- Keep fingers, lint and loose yarn away from a small pinion that drives a robot's slide along a rack.
- Datum: the pinion's axis, where it comes out of the flat underside of the slide plate.
- Pinion: 44 mm across its teeth, reaching 23 mm below the plate.
- Rack: on one side, with its tooth tips 18 mm from the axis, 8 to 28 mm below the plate. It runs past along the slide's travel.
- Below the rack lies a fixed arm. Its top is 28 mm under the plate and its side is 15 mm from the axis.
- On the side away from the rack, a boom's face lies 45 mm from the axis.
- Around the pinion, four M5 screw heads stand 5 mm down from the plate. They reach 30.3 mm from the axis.
- Beyond them, along the travel, the plate is free up to 80 mm each way from the axis and may be tapped.
- No load but a touch. Speed 0.3 m/s.
- Two a year.

The shape is a cup with one side cut away for the rack, plus feet to hold it. At two a year a mould makes no sense, and folded sheet would leave open corners for yarn. Printed in PA12 powder it is one piece, built floor down.

The inside radius is 32 mm, 10 mm clear of the teeth and 1.7 mm clear of the screw heads. The inside depth is 25 mm, 2 mm more than the pinion. With 3 mm walls the cup is 35 mm in radius, 10 mm short of the boom, and 28 mm deep, which ends level with the arm's top.

The open side is cut 13 mm from the axis. That leaves 5 mm to the rack's teeth and 2 mm to the line of the arm's side.

Two ears, 10 mm thick, stand 45 mm from the axis along the travel, where the plate is free. Each has a 6.6 mm hole for an M6 screw into the plate.

CAD program (build123d, mm):

```python
"""Reach guard, drawn upside down: z = 0 is the plate's underside and +z points down from it; the pinion's axis is the z axis, the rack lies toward +x, and the travel is along y."""

from build123d import *

CLEAR = {4: 4.5, 5: 5.5, 6: 6.6, 8: 9, 10: 11, 14: 15}
GUARD_T, GUARD_EAR = 3, 14
REACH_GUARD = dict(radius=32, front=13, depth=25, leg=0, grip=10, ears=[(0, -45), (0, 45)])
UP = (Align.CENTER, Align.CENTER, Align.MIN)


def pinion_guard(radius, front, depth, leg, grip, ears):
    """A cup that stands on z = 0 with its floor up, and is open toward +x."""
    with BuildPart() as guard:
        with BuildSketch(Plane.XY.offset(leg)):
            Circle(radius + GUARD_T)
            Rectangle(front, 2 * (radius + GUARD_T), align=(Align.MIN, Align.CENTER))
        extrude(amount=depth + GUARD_T - leg)
        with BuildSketch(Plane.XY.offset(leg)):
            for u, v in ears:
                SlotCenterPoint((0.75 * u, 0.75 * v), (u, v), GUARD_EAR)
        extrude(amount=grip - leg)
        with Locations(ears):
            Cylinder(GUARD_EAR / 2, grip, align=UP)
            Hole(CLEAR[6] / 2)
        with BuildSketch():
            Circle(radius)
            Rectangle(radius, 2 * radius, align=(Align.MIN, Align.CENTER))
        extrude(amount=depth, mode=Mode.SUBTRACT)
        split(bisect_by=Plane.YZ.offset(front), keep=Keep.BOTTOM)
    return guard.part


result = pinion_guard(**REACH_GUARD)
```
